Each of a prosthetic thumb's two joints turns on one of these pins, which a technician must be able to take out with hand tools. The pin passes through 3.1 mm holes in a plastic segment 16 mm wide, whose fork is open over the middle 8.6 mm. At the more heavily loaded joint two steel plates, each 2 mm thick and 4.4 mm apart, hang on it there and press it with up to 110 N, nearly all on one plate. Beside the other plate the fork is 2 mm wider at this joint, which leaves that cheek 1.7 mm thick; a nylon spacer on the pin fills the room. The pin's ends show on the outside and brush against clothing and objects. Eighty a year.

It has to come out by hand, so a press fit is out. I use a head at one end and a bought E-clip at the other.

The shank is 3 mm, which turns freely in the 3.1 mm holes. The loaded plate's middle lies 3.2 mm from the pin's centre and the near cheek's middle about 6.2 mm; the thin far cheek's lies about 7.2 mm out on the other side. So the near cheek carries 86 N at a distance of 3 mm. That bends the pin with about 250 N mm; divided by 2.65 mm³, it's under 100 MPa, which brass C360 takes. It also turns quickly and cleanly in small lots. Nickel plating keeps the visible ends bright.

The head is 5.6 mm across and 1.2 mm high, with its rim sloped off so that it doesn't catch. The clip's groove, 2.3 mm in diameter, starts 16.1 mm below the head, which leaves 0.1 mm of play over the segment's width. Past the groove a short chamfered end backs up the clip and leads the pin in.

CAD program (CadQuery, mm):

```python
"""Thumb pin."""

import cadquery as cq

AXLE = 3
CLIP_GROOVE, CLIP_T, CLIP_PLAY, CLIP_TAIL = 2.3, 0.6, 0.1, 1.7  # DIN 6799 groove on a headed pin
THUMB_HALF = 8
THUMB_HEAD_D = 5.6
THUMB_HEAD_H = 1.2


def pin_profile(grip, head_d, head_h):
    """A headed pin for a clip: radius and z, from the tip to the crown; z = 0 is the underside of the head."""
    r, groove, head, clip = AXLE / 2, CLIP_GROOVE / 2, head_d / 2, -grip - CLIP_PLAY
    return [(0, clip - CLIP_TAIL), (r - 0.3, clip - CLIP_TAIL), (r, clip - CLIP_TAIL + 0.3), (r, clip - CLIP_T - 0.05), (groove, clip - CLIP_T - 0.05), (groove, clip), (r, clip),
            (r, 0), (head, 0), (head, 0.6 * head_h), (head - 0.6 * head_h, head_h), (0, head_h)]


THUMB_PIN_PROFILE = pin_profile(2 * THUMB_HALF, THUMB_HEAD_D, THUMB_HEAD_H)

result = cq.Workplane("XZ").polyline(THUMB_PIN_PROFILE).close().revolve(360, (0, 0, 0), (0, 1, 0))
```
